- A power bank hangs from a pack by this piece, which fills a notched corner of its housing.
- Datum: y = 0 at the hinge end's axis, x = 0 mid-hinge, z = 0 underside.
- Notch walls run (−50,−122.5) to (−35.5,−130.9) to (−35.5,−156.5).
- Fixing: 1.7 mm screws at (−32.7,−151.5) and (−46.5,−121.5), between a seat at z 9.8 and a cover at z 13.8. The slot at the first is 4.6 wide in y; the pocket at the second ends at x −44.2 and y −119.2.
- Top flush with the housing at z 17.
- A carabiner of 4.8 mm rod passes round it, and must fit beneath it when the unit lies on a table.
- Load: 50 N toward −y, anywhere the rod can slide.
- Outdoors, sun and rain, 1 m drop. 50,000 a year.

The lugs decide this piece, because they are thinner than the bars. I make them 4 mm high, and the front one 4.4 mm wide. With the rod slid against the side bar, 8.6 mm from the front screw, and that lug taking everything, 50 x 8.6 = 430 N mm acts on about 11.3 mm³: 38 MPa. PC-ABS yields near 50, so it serves, and it moulds cheaply.

The bars are 6.3 mm wide and run from z 5 to z 17. The 5 mm beneath lets the 4.8 mm rod lie under them. Solid bars that thick would sink, so pockets from below leave walls of about 2 mm. The lower edges are rounded 0.6 mm where the rod rubs, and the outer corner has a 4.5 mm radius. Everything opens along z, so the mould needs no slide. The gate is on the end of the side bar.

The model, in CadQuery:

```python
"""Corner loop."""

import math
import cadquery as cq

LEFT = -50
NOTCH_X, NOTCH_Y, NOTCH_ANGLE = -35.5, -122.5, 30
DECK = 17
LAND = 13.8
WALL = 2
PLAY = 0.1
DRAFT = 1
CLEAR = 2
LOOP_SCREWS = [(-32.7, -151.5), (-46.5, -121.5)]
LOOP_FRONT, LOOP_BAR, LOOP_R = -153.5, 6.3, 4.5
LOOP_BOTTOM = 5  # lets the carabiner lie on the floor
LUG_W, LUG_Z = 4.4, 9.8


def tan(angle):
    return math.tan(math.radians(angle))


def rect(x0, x1, y0, y1):
    return [(x0, y0), (x1, y0), (x1, y1), (x0, y1)]


def slab(points, z0, z1, r=0, angle=DRAFT, corners=None):
    """An outline, rounded at the corners, from z0 to z1; it narrows toward z1 by the angle."""
    plan = cq.Sketch().polygon([*points, points[0]])
    if r:
        plan = plan.vertices(corners).fillet(r).reset()
    return cq.Workplane("XY", origin=(0, 0, z0)).placeSketch(plan).extrude(z1 - z0, taper=angle)


def lugs(grow=0, left=LEFT + 0.3):
    """Plans of the loop's two lugs, from inside its bars to beyond the screws."""
    (xa, ya), (xb, yb) = LOOP_SCREWS
    h = LUG_W / 2 + grow
    return [rect(NOTCH_X - 2, xa + h, ya - h, ya + h), rect(left, xb + h, NOTCH_Y - 5.5, yb + h)]


def end(x):
    """Point on the loop's slanted end."""
    return (x, NOTCH_Y - (x - LEFT) * tan(NOTCH_ANGLE) - 2 * PLAY)


x0, y0, x1 = LEFT, LOOP_FRONT, NOTCH_X - PLAY
xi, yi = x0 + LOOP_BAR, y0 + LOOP_BAR

# Side bar with the round corner, and front bar starting inside it
side = slab([end(x0), (x0, y0), (xi, y0), end(xi)], DECK, LOOP_BOTTOM, r=LOOP_R, angle=0.6, corners="<X and <Y")
front = slab(rect(x0 + LOOP_R + 0.5, x1, y0, yi), DECK, LOOP_BOTTOM, angle=0.6)
loop = side.union(front).faces("<Z").edges().fillet(0.6)

# sunk face on top
sunk = (
    cq.Workplane("XY", origin=(0, 0, DECK))
    .moveTo(*end(x0))
    .lineTo(x0, y0 + LOOP_R)
    .tangentArcPoint((x0 + LOOP_R, y0), relative=False)
    .lineTo(x1, y0)
    .lineTo(x1, yi)
    .lineTo(xi, yi)
    .lineTo(*end(xi))
    .close()
    .offset2D(-0.9, "intersection")
    .extrude(-0.2)
)
loop = loop.cut(sunk)

for plan in lugs():
    loop = loop.union(slab(plan, LAND, LUG_Z, r=1.2))
loop = loop.cut(
    cq.Workplane("XY", origin=(0, 0, LUG_Z)).pushPoints(LOOP_SCREWS).circle(CLEAR / 2).extrude(LAND - LUG_Z)
)

# Cored out from below
x, y, w = LEFT + LOOP_BAR / 2, LOOP_FRONT + LOOP_BAR / 2, LOOP_BAR - 2 * WALL
for plan in (
    rect(x - w / 2, x + w / 2, y, y + 10.5),
    rect(x - w / 2, x + w / 2, y + 12, NOTCH_Y - 5),
    rect(x + w / 2 + 1.5, NOTCH_X - WALL, y - w / 2, y + w / 2),
):
    loop = loop.cut(slab(plan, LOOP_BOTTOM, DECK - 2.5, r=0.8))

result = loop
```
